- Holds a prosthetic hand upright on a clinic counter. Staff screw the hand on and off without tools.
- The hand ends in a 1/2-20 UNF stud, 14 mm long, below a flat flange 31 mm across that seats on this part.
- A 4 mm cord tail hangs from the stud's end, to 20.2 mm below the flange's seat. It must not touch the counter.
- The hand weighs about 317 g, with its centre of mass at most 60 mm above the seat and up to 10 mm off the stud's axis.
- Hand and stand together must not topple when tilted by 15 degrees.
- At most 90 mm across.
- Used indoors, and handled often; it should not draw the eye from the hand.
- 400 a year.

The cord tail sets the height. At 20.5 mm thick and tapped right through, the disc keeps the tail 0.3 mm off the counter, and all of the stud's thread is engaged. That gap is small, so the tail must not be left longer than stated.

Tilt sets the diameter. Cast acrylic of 76.2 × 20.5 mm weighs about 107 g. With the 317 g hand, the common centre of mass lies about 63 mm up. Even if that common centre were 10 mm off the axis, 28 mm would be left to the edge, so it tips at atan(28/63) = 24°, well past the 15° asked.

Four hundred plain discs are best turned from rod, with the thread cut on the same axis so that the flange seats square. The turned surface stays as it is: frosted, quiet to look at, and with no polishing to pay for. All edges have a 0.3 mm chamfer, including both ends of the thread.

CAD program (build123d, mm):

```python
"""Display disc. It stands on the counter at z = 0; the hand's flange seats on its top face, at z = 20.5."""

from build123d import *

DISC_D, DISC_H = 76.2, 20.5
DISC_EDGE = 0.3
STUD_D = 12.7
ON_FLOOR = (Align.CENTER, Align.CENTER, Align.MIN)
outside = DISC_D
bore = STUD_D
length = DISC_H
edge = DISC_EDGE

with BuildPart() as piece:
    Cylinder(outside / 2, length, align=ON_FLOOR)
    Hole(bore / 2)
    if edge:
        chamfer(piece.edges().filter_by(GeomType.CIRCLE), edge)

result = piece.part
```
